Between each two poles of a motor's stator, a coil's copper must be kept off the punched steel at up to 60 V and 130 °C. The slot is 53 mm long and open toward the axis; measured from that axis, the pole shoes' backs lie at 18 mm and reach 5.1 mm to each side of the pole's centreline, the yoke's flats lie at 24.9 mm, and the necks are 7 mm wide on poles 45 degrees apart. Over the slot's edge, moulded insulators begin 0.7 mm beyond each end of the steel; their tongues reach 2.5 mm into the slot inside the yoke's flats, out to 24.61 mm from the axis. The winding needle must still enter between the shoes, and 40,000 are needed a year.

Polyester film suits 130 °C and costs little, so I cut the liner flat on a steel-rule die and crease it hot over a form. For 60 V alone a much thinner film would do. I choose 0.25 mm so that it keeps its shape in the slot while the coil is wound, and resists the punched edges.

The film follows the whole wall: from one shoe's tip along its back, down the neck, across the two yoke flats, and back to the next shoe. That takes five creases with an inside radius of 0.3 mm. It ends at the shoes' tips, so the mouth stays open for the needle. It lies 0.02 mm off the steel, so film and gap take 0.27 mm from the copper's room. On the yoke's flats its inner face lies at 24.63 mm, which clears the insulators' tongues by 0.02 mm.

It is 54 mm long, and so stands 0.5 mm out at each end. That covers the steel's edge and still stays under the insulators at 0.7 mm.

CAD program (CadQuery, mm):

```python
"""Slot liner."""

import math
import cadquery as cq

SHEET, STATOR_SHEETS = 0.5, 106
STACK = SHEET * STATOR_SHEETS  # the die gauges its strip and adds or drops sheets, so that each stack is within 0.25 of its length
POLES = 8
POLE_PITCH = 360 / POLES
SHOE_ANGLE = 15.9  # half of a pole shoe
SHOE_BACK, YOKE, NECK = 18, 24.9, 7  # from the axis to the shoe's back and to the yoke
LINER_T, LINER_PLAY, LINER_BEND, LINER_CUFF = 0.25, 0.02, 0.3, 0.5


def tan(angle):
    return math.tan(math.radians(angle))


def polar(radius, angle):
    return radius * math.cos(math.radians(angle)), radius * math.sin(math.radians(angle))


def turned(point, angle):
    """A point (x, y) turned about z."""
    c, s = polar(1, angle)
    return point[0] * c - point[1] * s, point[0] * s + point[1] * c


def across_slot(side):
    """Corners beside the pole on +x, followed by their mirror images beside the next pole."""
    return side + [turned((x, -y), POLE_PITCH) for x, y in reversed(side) if abs(y - x * tan(POLE_PITCH / 2)) > 1e-6]


def slot_middle(x):
    return x, x * tan(POLE_PITCH / 2)


def slot_wall(inset=0.0):
    """The wall of the winding slot from one shoe's tip round to the next, less an inset."""
    shoe, neck, yoke = SHOE_BACK + inset, NECK / 2 + inset, YOKE - inset
    return across_slot([(shoe, SHOE_BACK * tan(SHOE_ANGLE)), (shoe, neck), (yoke, neck), slot_middle(yoke)])


def at_bends(wall):
    """A test for upright edges at a wall's corners, its two tips left out."""
    return lambda e: any(math.dist((e.Center().x, e.Center().y), corner) < 1e-4 for corner in wall[1:-1])


# Creased film that lies against the slot's wall
outer = slot_wall(LINER_PLAY)
inner = slot_wall(LINER_PLAY + LINER_T)
liner = (
    cq.Workplane("XY", origin=(0, 0, -LINER_CUFF))
    .polyline(outer + inner[::-1])
    .close()
    .extrude(STACK + 2 * LINER_CUFF)
)
liner = liner.edges("|Z").filter(at_bends(inner)).fillet(LINER_BEND)
liner = liner.edges("|Z").filter(at_bends(outer)).fillet(LINER_BEND + LINER_T)

result = liner
```
